The cutting head rides along a bridge beam at 170 m/min and needs a side wall on each flank, 80 a year. Datum: x forward from the beam's front face, z up from a level 80 above the table.

The wall is held by M5 threads at (35, 75), (35, 110), (-150, 222.5) and (-60, 222.5). It holds a floor pan at (80, 25) and (225, 25) and a hood at (-206, 403) and (204, 116), also M5. A cable chain ends on it at (-225, 340): 86 x 36 throat, two M5 screws 110 apart.

Keep clear of the beam (x -160 to 0, z 15 to 165), its rails, 17.5 proud of the front, its rack, up to z 189, and the cable chain's fixed bracket behind it (x -275 to -175), up to z 201. At the end of travel a 20 mm buffer hits the wall at (35, 92.5) with 4 kN, backed by a 10 mm plate edge.

This wall is accelerated with the head at every stroke, so it's aluminium, a third of steel's weight. It's a flat 4 mm plate of 5052, laser cut, and the same piece serves both flanks.

The outline steps round the beam. In front, its rear edge stands at x = 25, 7.5 mm off the rails; above, its lower edge lies at z = 205, 16 mm over the rack and 4 mm over the chain's fixed bracket. From there it sweeps up and back far enough to take the hood and the cable chain.

Eight 5.5 mm holes match the plates, pan and hood. The chain gets a 90 x 40 window, 2 mm clear all round its throat, and two tapped M5 holes beside it.

The buffer lands between the two front screws. Their 35 mm spacing leaves 3 mm between each screw head and the button, so the blow goes through the wall into the plate edge behind it.

The part in CadQuery (millimetres):

```python
"""Head cheek, drawn flat: x is the brief's x, y is the brief's z plus 1000, and the thickness runs along z."""

import math
import cadquery as cq

FLANGE_SCREW = 55
CHEEK_SCREWS = [(35, 1075), (35, 1110), (-150, 1222.5), (-60, 1222.5)]
PAN_SCREWS = [(80, 1025), (225, 1025)]
HOOD_AT = (-290, 1440)
HOOD_SLOPE = 35
HOOD_SCREWS = [(90, 18), (590, 18)]
SHELF_X = -225
SHELF_Z = (1180, 1340)


def pierce(body, d, points, thickness):
    """Holes through a plate that lies on z = 0."""
    return body.cut(cq.Workplane("XY").pushPoints(points).circle(d / 2).extrude(thickness))


def plate(corners, thickness):
    """A plate through corners (x, y, radius)."""
    body = cq.Workplane("XY").polyline([(x, y) for x, y, r in corners]).close().extrude(thickness)
    for x, y, r in corners:
        corner = cq.selectors.NearestToPointSelector((x, y, thickness / 2))
        body = body.edges("|Z").edges(corner).fillet(r)
    return body


def polar(r, degrees, centre=(0, 0)):
    return centre[0] + r * math.cos(math.radians(degrees)), centre[1] + r * math.sin(math.radians(degrees))


def hood_screws():
    return [polar(h, 90 - HOOD_SLOPE, polar(s, -HOOD_SLOPE, HOOD_AT)) for s, h in HOOD_SCREWS]


piece = plate([(25, 1000, 5), (264, 1000, 10), (264, 1060, 20), (110, 1340, 260), (-330, 1470, 50), (-345, 1290, 80), (-200, 1205, 60), (25, 1205, 20)], 4)
piece = pierce(piece, 5.5, CHEEK_SCREWS + PAN_SCREWS + hood_screws(), 4)
window = cq.Workplane("XY").center(SHELF_X, SHELF_Z[1]).rect(90, 40).extrude(4).edges("|Z").fillet(12)
piece = piece.cut(window)  # cable window
piece = pierce(piece, 5, [(SHELF_X + s * FLANGE_SCREW, SHELF_Z[1]) for s in (-1, 1)], 4)

result = piece
```
